Under the chin of a plush dog, a gold-coloured oval ornament sits on the front of the collar and should look like a buckle. The collar is a ribbon 6.5 mm wide and 0.5 mm thick, bent to a ring of 55 mm inside diameter over soft fur, and its ends are stitched to the back of the neck after the ornament is on. Children will pull at it, with up to 90 N in the safety test, so it must not come off the ribbon or leave sharp edges; 200,000 a year are needed.

A closed frame threaded on the ribbon can't come off once the ends are stitched, so it needs no clasp or glue. The oval is 18 x 9.6 mm with a rim of 1.1 mm, and a bar 5.5 mm wide across the middle leaves two slots. They are 7.4 mm high, which lets the 6.5 mm ribbon through flat.

It is curved to a radius of 12 mm, much tighter than the collar. The ends therefore dip behind the ribbon while the bar stands in front of it, and the bar shows as the buckle, with the rims above and below the ribbon.

Brass 0.6 mm thick is blanked and curved in a press, tumbled, and then gilded. Blanking leaves square edges with a burr that could cut a child, and gilding alone would only cover it. The frames are therefore tumbled until the burr is gone and the edges are rounded by about 0.1 mm; the program draws them square. At 90 N each end bar takes 45 N over 7.4 mm, about 420 MPa in bending. The rims between the middle bar and the ends are much weaker: each of the four carries 22.5 N about 5 mm from the bar, which makes some 1,700 MPa on their 1.1 x 0.6 mm, and no brass bears that. The ends will fold back toward the neck in the test, from about 30 N on, so it has to show that the frame stays closed and that the fold leaves no sharp edge.

The part in build123d (millimetres):

```python
"""Collar slider. Curved, so that the ribbon runs under its bar and over its ends."""

from build123d import *

SLIDER, SLIDER_CORNER, SLIDER_RIM, SLIDER_BAR, SLIDER_T, SLIDER_R = (18, 9.6), 3.4, 1.1, 5.5, 0.6, 12


def slider_blank():
    """An oval frame with a bar across it."""
    with BuildSketch() as blank:
        RectangleRounded(*SLIDER, SLIDER_CORNER)
        RectangleRounded(SLIDER[0] - 2 * SLIDER_RIM, SLIDER[1] - 2 * SLIDER_RIM, SLIDER_CORNER - SLIDER_RIM, mode=Mode.SUBTRACT)
        Rectangle(SLIDER_BAR, SLIDER[1] - SLIDER_RIM)
    return blank.face()


mandrel = Solid.make_cylinder(SLIDER_R + SLIDER_T / 2, 30, Plane((0, SLIDER_R, -15), x_dir=(0, 1, 0))).faces().filter_by(GeomType.CYLINDER)[0]
curved = mandrel.wrap(slider_blank(), Location(Plane.XZ.offset(SLIDER_T / 2)))
with BuildPart() as slider:
    thicken(curved, amount=SLIDER_T / 2, both=True)  # its edges are drawn square; tumbling before gilding takes off the burr and rounds them by 0.1

result = slider.part
```
